On top of a three-jaw gripper, the chamber of its driving mechanism is open, and chips would fall in. Close it.

Measure from the gripper's axis and its flat top face:

- the opening is 15 mm across, with three slots 10.4 wide running outward at 120°;
- a jaw slides in each slot. Closed, its top lies 0.2 below the face from radius 5.6 to 13, then steps up to 1 above it. It moves 6 outward, and no gap may open at any position;
- three M3 threads lie at radius 12, midway between the slots, for countersunk screws with heads 5.5 across;
- midway between the slots the flat face ends at radius 19.7;
- the user's fingers sweep just over the jaws, so nothing may stand more than 1 above the face.

Coolant and chips are normal. 1,000 a year.

With 1 mm of height for plate and screw heads, this is a sheet part: 0.6 mm stainless 304, which stands coolant. Laser cutting needs no tool, which suits 1,000 a year, and tumbling takes off the burr.

The shape follows from the jaws. Towards each jaw the edge lies at radius 12.2. That is 0.8 mm short of the closed jaw's step, and still 0.6 mm beyond the low part's inner end, which moves from 5.6 to 11.6. The three edges make a triangle whose corners point between the slots, where the screws are. The corners are clipped at radius 16.7 and rounded to stay on the flat face.

The sheet is thinner than a screw's head, so each 4.8 mm hole is countersunk only to 5.6 mm and the head's cone passes through it. The threads below need a matching countersink.

CAD program (CadQuery, mm):

```python
"""Centre plate."""

import cadquery as cq

JAW_ANGLES = (210, 330, 90)
FLAT_ANGLES = (270, 30, 150)
PLATE_T, PLATE_SIDE_R, PLATE_TIP_R, PLATE_CORNER_R = 0.6, 12.2, 16.7, 4
PLATE_SCREW_R = 12
PLATE_HOLE_D = 4.8
PLATE_SINK_D = 5.6


def triangle(flat_r, angle):
    """A triangular plate with its sides at flat_r and a corner along the direction angle."""
    return (
        cq.Workplane("XY")
        .polygon(3, 4 * flat_r)
        .extrude(PLATE_T)
        .rotate((0, 0, 0), (0, 0, 1), angle)
    )


plate = (
    triangle(PLATE_SIDE_R, FLAT_ANGLES[0])
    .intersect(triangle(PLATE_TIP_R, JAW_ANGLES[0]))
    .edges("|Z")
    .fillet(PLATE_CORNER_R)
    .faces(">Z")
    .workplane(origin=(0, 0, PLATE_T))
    .polarArray(PLATE_SCREW_R, FLAT_ANGLES[0], 360, 3)
    .cskHole(PLATE_HOLE_D, PLATE_SINK_D, 90)
)

result = plate
```
